The face half of a toy astronaut's helmet; 200,000 a year.
- Datum: mid-plane x = 0, seam with the rear half y = 0 (front is −y), floor z = 0, in mm.
- Rear half: four 2.3 mm tapping screws come from behind at x = ±16, z = 177.5 and x = ±21, z = 138.4. Its bosses end at y = −1.5.
- Neck: radius 18.1, with a flange of radius 20.3 from z = 131 to 134, to be held by both halves.
- Ears: seats at x = ±31.3, z = 155.5. Each has a tab in the seam, 1.6 thick and 7 wide, and two keys, 6 by 1.1, centred 8.5 above and below. A 3.3 mm peg on the rear half passes through each tab at x = ±25.8 and ends at y = −2.9. A child may twist an ear with 0.34 N m.
- Visor: about 55 wide, from z = 141 to 171, fitted from inside. Its two screws, also 2.3 mm, lie on the mid-plane at z = 173.4 and 142.3; their heads bear at y = −20.6 and −22.6.
- It falls from 850 mm on to hard floors.

I make the helmet a ball of 33.5 mm radius with fuller cheeks below, split at its widest section so that each half leaves its mould freely. It is ABS, injection moulded, with a 1.5 mm wall that stands knocks.

The visor's lower screw falls inside the visor's own height. The helmet therefore has a tongue that rises to about z = 147 at the chin and carries this screw's boss. A second tongue comes down at the brow. A frame along the sides and the chin of the opening stands 0.9 mm proud; the brow has none.

The sides are cut flat at x = 31.3 to seat the ears. Notches in the seam take half of each tab and key, so that the closed helmet keeps each tab on the rear half's peg, which stops the ear from being pulled out. The two keys then take the twist at 20 N each (0.34 N m over 17 mm). The key notches lean 3°, since the mould shuts on itself there.

The neck opening has a radius of 18.25 mm, smaller than the flange, so the closed halves cannot lift off.

The model, in build123d:

```python
"""Helmet front."""

import math
from functools import cache
from build123d import *

FRONT = -1
WALL = 1.5
DRAFT, BOSS_DRAFT, PIN_DRAFT = 1, 0.7, 0.6
SHUT_DRAFT = 3  # on notches and steps, where cavity and core shut on each other
GAP = 0.15  # round the neck and the ears' tabs and keys
FAR = 45  # beyond every skin
PILOT_D = 1.9
PILOT_DEPTH = 17
BOSS_D = 4.6
TAB, TAB_W = 1.6, 7
HEAD_Z, HEAD_R, CHIN_DROP, CHEEK = 156.5, 33.5, 30, 2.5
VISOR = [(5, 168.2, 20), (11.3, 168.7, 4), (14, 171.6, 1), (24.6, 168.2, 9), (27.6, 156, 25), (25.6, 143.2, 8), (11, 141.1, 1), (7.2, 146.7, 3)]
VISOR_FRAME = [(19, 160, 0), (27.2, 169, 1.5), (30.1, 156, 28), (27.8, 141.2, 10), (13, 138.7, 1), (10.8, 136, 2)]
FRAME_RISE = 0.9
CROWN_VENT, CROWN_RISE = [(3.6, 188.1, 0.8), (5.8, 178.2, 1.5)], 0.6
CROWN_SLOTS = [(3.4, 186.9, 0.9), (4, 184.3, 1.2), (4.6, 181.4, 1.4)]  # half width, height, thickness
CHIN_SLOTS = [(4.2, 142.8, 1.2), (6, 139.3, 1)]
VISOR_SCREWS = [(173.4, -20.6), (142.3, -22.6)]  # height, y of the boss's tip
HELMET_SCREWS = [(16, 177.5, -1.5), (21, 138.4, -1.5)]  # x, z, y where the bosses meet
NECK_R = 18.1
NECK_Z = 131.5
EAR_X, EAR_Z = 31.3, 155.5
EAR_KEY = (6, 1.1)
EAR_KEY_AT = 8.5


def slope(angle):
    return math.tan(math.radians(angle))


def pair(places):
    """Each place on the left and on the right."""
    return [(way * x, *rest) for x, *rest in places for way in (1, -1)]


def whole(half):
    """The outline of which half is the left side."""
    return [*half, *((-x, *rest) for x, *rest in reversed(half) if x)]


@cache
def helmet_skin(inset, side):
    """Half of the helmet's ball, with full cheeks."""
    def spot(t):
        power, height = (2 / CHEEK, -CHIN_DROP) if t < 0 else (1, HEAD_R)
        return Vector(HEAD_R * abs(math.cos(t)) ** power, 0, HEAD_Z + height * abs(math.sin(t)) ** power)

    turns = [math.radians(a) for a in (-85, -75, -62, -48, -34, -20, -8, 8, 22, 36, 50, 64, 77)]
    points = [spot(t) + (spot(t + 0.01) - spot(t - 0.01)).cross(Vector(0, 1, 0)).normalized() * inset for t in turns]
    points = [Vector(0, 0, HEAD_Z - CHIN_DROP + inset), *points, Vector(0, 0, HEAD_Z + HEAD_R - inset)]
    profile = Face(Wire([Edge.make_spline(points, [(1, 0, 0), (-1, 0, 0)]), Edge.make_line(points[-1], points[0])]))
    return Solid.revolve(profile, 180, Axis((0, 0, 0), (0, 0, side)))


def outline(corners, grow=0):
    """A flat face through corners (u, v, radius), grown all round."""
    points = [Vector(*c[:2]) for c in corners]
    if sum(a.cross(b).Z for a, b in zip(points, points[1:] + points[:1])) < 0:
        points, corners = points[::-1], corners[::-1]
    bends = []
    for before, here, after, corner in zip(points[-1:] + points, points, points[1:] + points[:1], corners):
        into, away = (here - before).normalized(), (after - here).normalized()
        turn = math.atan2(into.cross(away).Z, into.dot(away))
        out = (into + away).normalized().cross(Vector(0, 0, 1))
        here += out * (grow / math.cos(turn / 2))
        radius = max(corner[2] + grow * math.copysign(1, turn), 0.2) if corner[2:] and corner[2] else 0
        reach = radius * abs(math.tan(turn / 2))
        bends.append((here - into * reach, here - out * math.copysign(radius / math.cos(turn / 2) - radius, turn), here + away * reach))
    edges = []
    for bend, following in zip(bends, bends[1:] + bends[:1]):
        edges += [Edge.make_three_point_arc(*bend)] if (bend[0] - bend[2]).length > 1e-6 else []
        edges.append(Edge.make_line(bend[2], following[0]))
    return Face(Wire(edges))


ACROSS_Y = Plane((0, 0, 0), (1, 0, 0), (0, -1, 0))


def prism(corners, start, stop, draft=0, grow=0, plane=ACROSS_Y):
    """An outline drawn from start to stop along Y (or along the plane's normal); it narrows by draft, or widens if that is negative."""
    if draft < 0:
        start, stop, draft, grow = stop, start, -draft, grow + abs(stop - start) * slope(-draft)
    axis = Vector(*(abs(v) for v in plane.z_dir))
    face = (plane * outline(corners, grow)).translate(axis * start)
    face = face if face.normal_at().dot(axis) * (stop - start) > 0 else -face
    return Solid.extrude_taper(face, axis * (stop - start), draft) if draft else Solid.extrude(face, axis * (stop - start))


def oblong(x, z, width, height, radius=0):
    return [(x + i * width / 2, z + k * height / 2, radius) for i, k in ((-1, -1), (1, -1), (1, 1), (-1, 1))]


def block(x0, x1, y0, y1, z0, z1):
    return Solid.make_box(abs(x1 - x0), abs(y1 - y0), abs(z1 - z0), Plane((min(x0, x1), min(y0, y1), min(z0, z1))))


def rod(x, z, d, start, stop, draft=0):
    """A round along Y that is d across at start, and widens by draft."""
    plane, length = Plane((x, start, z), (0.6, 0, 0.8), (0, stop - start, 0)), abs(stop - start)
    return Solid.make_cone(d / 2, d / 2 + length * slope(draft), length, plane) if draft else Solid.make_cylinder(d / 2, length, plane)


def beyond(shape, side):
    """All that lies outside a half skin, on its side of the seam."""
    return block(-90, 90, 0.7 * side, FAR * side, 0, 200) - shape


def clipped(features, outside):
    """The features, less what lies outside; of each the largest part."""
    return [max((f - outside).solids(), key=lambda s: s.volume) for f in features]


def screw_boss(x, z, tip, side=FRONT):
    return rod(x, z, BOSS_D, tip, FAR * side, BOSS_DRAFT)


def bore(x, z, d, tip, room, side=FRONT):
    """A boss's hole, cored from its tip down to the wall of the room."""
    wall = min(side * hit.Y for dx, dz in ((1, 0), (-1, 0), (0, 1), (0, -1)) for hit, _ in max((f.find_intersection_points(Axis((x + dx * d / 2, 0, z + dz * d / 2), (0, side, 0))) for f in room.faces()), key=lambda hits: max((side * h[0].Y for h in hits), default=-FAR)))
    return rod(x, z, d, tip - 0.01 * side, side * min(round(wall, 1), side * tip + PILOT_DEPTH), -PIN_DRAFT)


def cut(*tools):
    add(list(tools), mode=Mode.SUBTRACT)


def ear_flats(side, inset):
    """The helmet is flat under each ear."""
    return [prism(oblong(way * (EAR_X + 10 - inset), EAR_Z, 20, 40), -side, 20 * side, -DRAFT, -0.02) for way in (1, -1)]


def ear_notches(side, start=EAR_X - 3, stop=EAR_X + 1):
    """In the seam, for each ear's tab and keys."""
    width, thickness = EAR_KEY
    keys = [prism(oblong(way * (start + stop) / 2, EAR_Z + up * EAR_KEY_AT, stop - start, thickness + 2 * GAP), side * (width / 2 + 0.1), -side, -SHUT_DRAFT) for way in (1, -1) for up in (1, -1)]
    return [*(block(way * start, way * stop, -TAB / 2 - GAP, TAB / 2 + GAP, EAR_Z - TAB_W / 2 - GAP, EAR_Z + TAB_W / 2 + GAP) for way in (1, -1)), *keys]


def helmet_shell(side):
    with BuildPart() as shell:
        add(helmet_skin(0, side))
        cut(*ear_flats(side, 0))
        cut(helmet_skin(WALL, side).cut(*ear_flats(side, WALL)))
        cut(Solid.make_cylinder(NECK_R + GAP, 12, Plane((0, 0, NECK_Z - 8))))
        cut(*ear_notches(side))
    return shell.part


def visor_prism(grow):
    return prism(whole(VISOR), -8, -FAR, BOSS_DRAFT, grow + 0.15)


room, outside = helmet_skin(WALL, FRONT), beyond(helmet_skin(WALL / 2, FRONT), FRONT)
with BuildPart() as helmet:
    add(helmet_shell(FRONT))
    add((prism(whole(VISOR_FRAME), -5, -FAR) & helmet_skin(-FRAME_RISE, FRONT)) - helmet_skin(WALL / 2, FRONT))
    add((prism(whole(CROWN_VENT), -5, -FAR) & helmet_skin(-CROWN_RISE, FRONT)) - helmet_skin(WALL / 2, FRONT))
    cut(visor_prism(0))
    cut(*clipped([prism(oblong(0, z, 2 * w, h, 0.4), -5, -FAR) for w, z, h in CROWN_SLOTS + CHIN_SLOTS], helmet_skin(0.2, FRONT)))
    bosses = pair(HELMET_SCREWS) + [(0, *s) for s in VISOR_SCREWS]
    add(clipped([screw_boss(*b) for b in bosses], outside))
    cut(*(bore(x, z, PILOT_D, y, helmet_skin(WALL / 2, FRONT) if x == 0 else room) for x, z, y in bosses))

result = helmet.part
```
